- Turns a small motor's rotation into the slow, even pull on a roughness tester's probe.
- Datum: front end face of the frame x = 0, screw axis (mm).
- Front bush: bore 3, x 0 to 5. Rear bush: bore 5, x 33 to 38; the frame ends there.
- The bushes are pressed in first, and the screw has to go in from the rear.
- Nut: M4 x 0.5, sweeps x 6.5 to 31.5.
- Coupling in front: bore 3, from x -0.95 to -4.75, with an M2 set screw at x -2.8.
- Up to 120 rpm, 2 N thrust either way, 8 N mm rated.
- End play up to 0.4 is allowed, as the probe measures in one direction only.
- Greased once, for life. 1,500 a year.

Entry from the rear settles the order of diameters: a 2.97 mm front journal, the M4 thread, a 4.97 mm rear journal, then a 7 mm collar. The thread passes the 5 mm bush freely.

The collar bears on the end of the rear bush. In front, a retaining clip sits in a groove 0.7 mm wide and 2.3 mm in diameter and fits in the 0.95 mm before the coupling. Together they leave about 0.2 mm of end play.

The groove is the thinnest section. At 8 N mm its shear stress is 16 x 8 / (π x 2.3³) = 3.3 MPa, so strength decides nothing, and I choose 303 stainless because it turns cleanly.

The thread runs from x 5.3 to 31.9 and covers the nut's whole sweep. A 1.1 mm relief behind it lets the threading tool run out. A 3 mm flat at the tip takes the coupling's set screw.

CAD program (FreeCAD, mm):

```python
"""Feed screw. ISO 261 M4 x 0.5, which passes the rear bush freely; the collar and a DIN 6799 clip locate it."""

import FreeCAD as App
import Part
from FreeCAD import Vector

LEAD = 0.5
PLAY = 0.03
STROKE = 20
SADDLE = (8, 19, 14)
FRAME_WALL = 5
FRAME_L = 2 * FRAME_WALL + SADDLE[0] + STROKE
SCREW_D, SCREW_TIP, SCREW_END, JOURNAL_D, REAR_JOURNAL_D, COLLAR_D = 4, -4.5, FRAME_L + 1.5, 3, 5, 7
THREAD_X, RELIEF_W, RELIEF_D = (FRAME_WALL + 0.3, FRAME_L - FRAME_WALL - 1.1), 1.1, 3.3
CLIP_X, CLIP_W, CLIP_D, FLAT_L, FLAT_Z = -0.8, 0.7, 2.3, 3, 1


def turned(*outline):
    """Revolves an outline of (x, diameter) about X."""
    points = [Vector(outline[0][0], 0, 0)]
    points += [Vector(x, d / 2, 0) for x, d in outline]
    points += [Vector(outline[-1][0], 0, 0), points[0]]
    half = Part.Face(Part.makePolygon(points))
    return half.revolve(Vector(0, 0, 0), Vector(1, 0, 0), 360)


front, rear, (start, end) = JOURNAL_D - PLAY, REAR_JOURNAL_D - PLAY, THREAD_X
screw = turned((SCREW_TIP, front - 0.4), (SCREW_TIP + 0.2, front), (CLIP_X, front), (CLIP_X, CLIP_D), (CLIP_X + CLIP_W, CLIP_D),
               (CLIP_X + CLIP_W, front), (start, front), (start + LEAD, SCREW_D), (end, SCREW_D), (end, RELIEF_D),
               (end + RELIEF_W, RELIEF_D), (end + RELIEF_W, rear), (FRAME_L, rear), (FRAME_L, COLLAR_D), (SCREW_END, COLLAR_D))
flat = Part.makeBox(2 * FLAT_L, JOURNAL_D, 1, Vector(SCREW_TIP - FLAT_L, -JOURNAL_D / 2, FLAT_Z))

result = screw.cut(flat)
Part.show(result)
```
